- A sprung roller presses a shear's blade beam back against its rear guides. This part guides the roller's fork and holds the springs.
- Datum: front face of a 30 mm wall with a 180 mm bore and six M12 threads on a 242 mm circle.
- Fork: 149.9 mm diameter, from 109 mm behind the datum to 15 mm in front. It slides 1 mm each way.
- Springs: eight discs, 125 mm diameter, standing on the fork's front end. The fork's 63 mm stem runs through their 64 mm bores into the cover and guides them. Pressed to 60 mm, they give 14 kN.
- Cover: 224 mm diameter, closing the front with six M16 screws on a 184 mm circle.
- A grease pipe passes 92 mm behind the datum.
- The hall has scale dust in the air.
- Needed: 120 a year.

The fork has to slide square to the wall while 14 kN pushes the cover away from it. I turn the housing from C45, with spigot, flange face and guide bore in one chucking, so that the fork stands true to the wall.

The 179.9 mm spigot centres the housing and runs on 80 mm behind the wall's face, short of the grease pipe. With it, the 150 mm bore holds the fork over some 95 mm of length. This close bore ends 5 mm past the fork's front end. Beyond, it opens to 152 mm, as the 125 mm discs need no guiding there.

The body is 75 mm long: 15 mm to the fork's end and 60 mm of springs. At 216 mm diameter it leaves 8 mm of metal on both sides of the M16 threads.

The 272 mm flange is 35 mm thick and sinks the M12 heads. Each of these screws carries only 14 / 6 = 2.3 kN of spring force.

CAD program (CadQuery, mm):

```python
"""Spring housing."""

import cadquery as cq

CAP_FLANGE_D, CAP_FLANGE_T, CAP_FLANGE_PCD = 272, 35, 242
CAP_BODY_D, CAP_BODY_L, CAP_SPIGOT_D, CAP_BORE, CAP_GUIDE = 216, 75, 180, 150, (-80, 20)
CAP_COVER_PCD = 184

end, relief = CAP_GUIDE

# Profile of (diameter, z)
profile = [(CAP_BORE, relief), (CAP_BORE, end), (CAP_SPIGOT_D - 4, end), (CAP_SPIGOT_D - 0.1, end + 4), (CAP_SPIGOT_D - 0.1, 0), (CAP_FLANGE_D, 0), (CAP_FLANGE_D, CAP_FLANGE_T - 2),
           (CAP_FLANGE_D - 4, CAP_FLANGE_T), (CAP_BODY_D, CAP_FLANGE_T), (CAP_BODY_D, CAP_BODY_L), (CAP_BORE + 2, CAP_BODY_L), (CAP_BORE + 2, relief + 3)]
housing = (
    cq.Workplane("XZ")
    .polyline([(d / 2, z) for d, z in profile])
    .close()
    .revolve(360, (0, 0, 0), (0, 1, 0))
)

# Counterbored flange holes
housing = (
    housing.copyWorkplane(cq.Workplane("XY", origin=(0, 0, CAP_FLANGE_T)))
    .polarArray(CAP_FLANGE_PCD / 2, 30, 360, 6)
    .cboreHole(13.5, 20, 13)
)

# Blind M16 threads, drilled three pitches deeper
diameter, pitch, depth = 16, 2, 40
housing = (
    housing.copyWorkplane(cq.Workplane("XY", origin=(0, 0, CAP_BODY_L)))
    .polarArray(CAP_COVER_PCD / 2, 0, 360, 6)
    .cboreHole(diameter - pitch, diameter, depth, depth + 3 * pitch)
)

result = housing
```
